A toy's gearbox needs the driven half of an overload clutch, which also turns two crank gears in step at 94 rpm, in silicone grease. It is fixed on a knurled 3 mm steel shaft and meshes with two 28-tooth nylon gears of module 0.5, profile shift +0.3 and 2.9 mm face, each 14 mm from the shaft; on its other side a loose nylon gear, whose face will be cut to match this part, is pressed on by a spring of 9 N and 6.7 N/mm and can back off 0.9 mm at most. It must pass on 31 mN m and slip before 75 mN m, and we need 200,000 a year.

Two jobs share this piece: spur teeth on the rim and clutch ramps on one face. Acetal is strong enough, slides well on the loose gear and moulds both in one shot.

The 28 teeth give 1:1 to the cranks. A profile shift of -0.3 balances their +0.3 and keeps the 14 mm centres. If one crank took the full 75 mN m, the tooth load would be 75/7 = 10.7 N, about 25 MPa on the 2.9 mm face.

Seven ridges rise 0.6 mm, inside the 0.9 mm that the loose gear can move. Their flanks slope at 30 degrees and reach out to 5.8 mm, just inside the tooth roots. With friction of 0.1 they start to lift at 9 x 5.8 x tan 35.7° = 38 mN m. They pass at 13 x 5.8 x 0.72 = 54, before friction elsewhere is added. The slip torque must still be tested.

The bore is 2.96 mm, so the knurled shaft bites.

CAD program (CadQuery, mm):

```python
"""Clutch gear."""

import math
import cadquery as cq


def turned(x, y, degrees):
    c, s = math.cos(math.radians(degrees)), math.sin(math.radians(degrees))
    return x * c - y * s, x * s + y * c


MODULE, BACKLASH, SHIFT = 0.5, 0.06, 0.3
CRANK_TEETH = 28
CLUTCH_X = (-6, -2.6)
OUTPUT_X = (-2.6, 0.8)
SHAFT_D = 3
CLUTCH_R, CLUTCH_TEETH, CLUTCH_RISE, CLUTCH_RAMP = (3.7, 5.8), 7, 0.6, 30


def toothed(teeth, shift, z0, z1):
    """An involute spur gear about z, with a tooth on +x."""
    pitch, angle = MODULE * teeth / 2, math.radians(20)
    base, tip, root = pitch * math.cos(angle), pitch + MODULE * (1 + shift), pitch - MODULE * (1.25 - shift)
    middle = max(pitch - MODULE / 4, (root + tip) / 2)

    def involute(a):
        return math.tan(a) - a

    def half(r):
        thickness = MODULE * (math.pi / 2 + 2 * shift * math.tan(angle)) - BACKLASH
        return math.degrees(thickness / (2 * pitch) + involute(angle) - involute(math.acos(min(base / r, 1))))

    def spot(r, side, k):
        return turned(r, 0, 360 * k / teeth + side * half(r))

    outline = cq.Workplane("XY", origin=(0, 0, z0)).moveTo(*spot(root, -1, 0))
    for k in range(teeth):
        outline = (
            outline.threePointArc(spot(middle, -1, k), spot(tip, -1, k))
            .lineTo(*spot(tip, 1, k))
            .threePointArc(spot(middle, 1, k), spot(root, 1, k))
            .lineTo(*spot(root, -1, k + 1))
        )
    return outline.close().extrude(z1 - z0)


def clutch_tooth():
    face = OUTPUT_X[0]
    w = (CLUTCH_RISE + 0.1) / math.tan(math.radians(CLUTCH_RAMP))
    return (
        cq.Workplane("YZ", origin=(CLUTCH_R[0], 0, 0))
        .polyline([(-w, face - 0.1), (w, face - 0.1), (0, face + CLUTCH_RISE)])
        .close()
        .extrude(CLUTCH_R[1] - CLUTCH_R[0])
    )


gear = toothed(CRANK_TEETH, -SHIFT, *CLUTCH_X).faces(">Z").workplane(origin=(0, 0, 0)).hole(SHAFT_D - 0.04)
for k in range(CLUTCH_TEETH):
    gear = gear.union(clutch_tooth().rotate((0, 0, 0), (0, 0, 1), 360 * k / CLUTCH_TEETH))

result = gear
```
